A weld gun's jaws turn between two frame plates. Their open front needs a guard against spatter and fingers.

Datum: middle of the fulcrum axis; x to the rear, y across, z up.

- Frame plates: outer faces at y ±84, front edges at x −30. Each has M6 threads at x 65, z ±24.
- An M16 bolt on the fulcrum axis at each side clamps a 76 mm cap onto the guard.
- Inside, the jaw holders reach forward to x −51. The upper one swings back from there by 25° as the jaw opens.
- The lower arm, 50 mm thick, leaves forward at y 0, z −80 and moves about 1 mm up and down there. The upper arm stays above z 100.
- It has to go on from the front, with both arms in place.
- Hot spatter and dripping water.
- 300 a year.

One U-shaped strip covers the front: it slides on from the front, drops into place and needs no joint. It is 3 mm mild steel, which stands up to spatter, laser cut in the flat, rolled round both corners and painted.

The inside lies on the plates at 168 mm wide and runs round 28 mm corners to a front wall at x −58, 7 mm clear of the holders. The strip is 122 mm high. Its lower edge would then cut into the arm, whose top is at z −55, so a notch of 32 mm radius leaves 7 mm round it. The upper edge has the same notch.

The cheeks end at x 74, just behind the M6 screws, with their corners cut off by 24 mm. A 17.5 mm hole in each lets the fulcrum bolt through, so the cap holds the guard as well.

The guard doesn't keep fingers out from above. Behind its upper edge the gap to the upper holder is about 33 mm with the jaw fully open, and it shuts to 7 mm, which crushes a finger. A higher wall doesn't close that gap, so the gun may run only inside a fence, and its drive must be locked off before anyone reaches in. The gun's bare electrodes need the same. Both are asked of the robot cell's designer: a fence 2 m high, out of arm's reach of the gun wherever the robot swings it, with a gate that stops the robot and cuts the drive's power when it opens, and a power switch for the drive that takes a padlock. With the power off, the actuator's brake holds the jaw.

CAD program (FreeCAD, mm):

```python
"""Nose guard."""

import FreeCAD as App
import Part
from FreeCAD import Vector

LOWER_ARM_Z = -80
PLATE_T = 19
FRAME_IN = 65
FRAME_OUT = FRAME_IN + PLATE_T
NOSE_X = -30
GUARD_T, GUARD_R, GUARD_H, GUARD_REAR, GUARD_CORNER = 3, 28, 122, 74, 24
GUARD_NOTCH_R = 32
GUARD_SCREWS = [(65, -24), (65, 24)]
GUARD_HOLES = [(0, 47), (51, 11)]


def rounded_block(front, half_width, radius):
    """A block from front to GUARD_REAR, with its two upright front edges rounded."""
    block = Part.makeBox(GUARD_REAR - front, 2 * half_width, GUARD_H, Vector(front, -half_width, -GUARD_H / 2))
    corners = [e for e in block.Edges
               if abs(e.CenterOfMass.x - front) < 1e-4 and abs(abs(e.CenterOfMass.y) - half_width) < 1e-4]
    return block.makeFillet(radius, corners)


CLEAR = {3: 3.4, 4: 4.5, 5: 5.5, 6: 6.6, 8: 9, 10: 11, 16: 17.5}
GUARD_SIDE_HOLES = [(0, 0, CLEAR[16]), *[(*at, CLEAR[6]) for at in GUARD_SCREWS], *[(*at, 5) for at in GUARD_HOLES]]
GUARD_FRONT = NOSE_X - GUARD_R

guard = rounded_block(GUARD_FRONT - GUARD_T, FRAME_OUT + GUARD_T, GUARD_R + GUARD_T)
guard = guard.cut(rounded_block(GUARD_FRONT, FRAME_OUT, GUARD_R))

rear_edges = [e for e in guard.Edges
              if abs(e.CenterOfMass.x - GUARD_REAR) < 1e-4 and abs(abs(e.CenterOfMass.z) - GUARD_H / 2) < 1e-4]
guard = guard.makeChamfer(GUARD_CORNER, rear_edges)

half_width = FRAME_OUT + GUARD_T
cutters = [Part.makeCylinder(d / 2, 2 * half_width, Vector(x, -half_width, z), Vector(0, 1, 0))
           for x, z, d in GUARD_SIDE_HOLES]
for z in (LOWER_ARM_Z, -LOWER_ARM_Z):
    cutters.append(Part.makeCylinder(GUARD_NOTCH_R, GUARD_T, Vector(GUARD_FRONT - GUARD_T, 0, z), Vector(1, 0, 0)))
guard = guard.cut(cutters)

result = guard
Part.show(result)
```
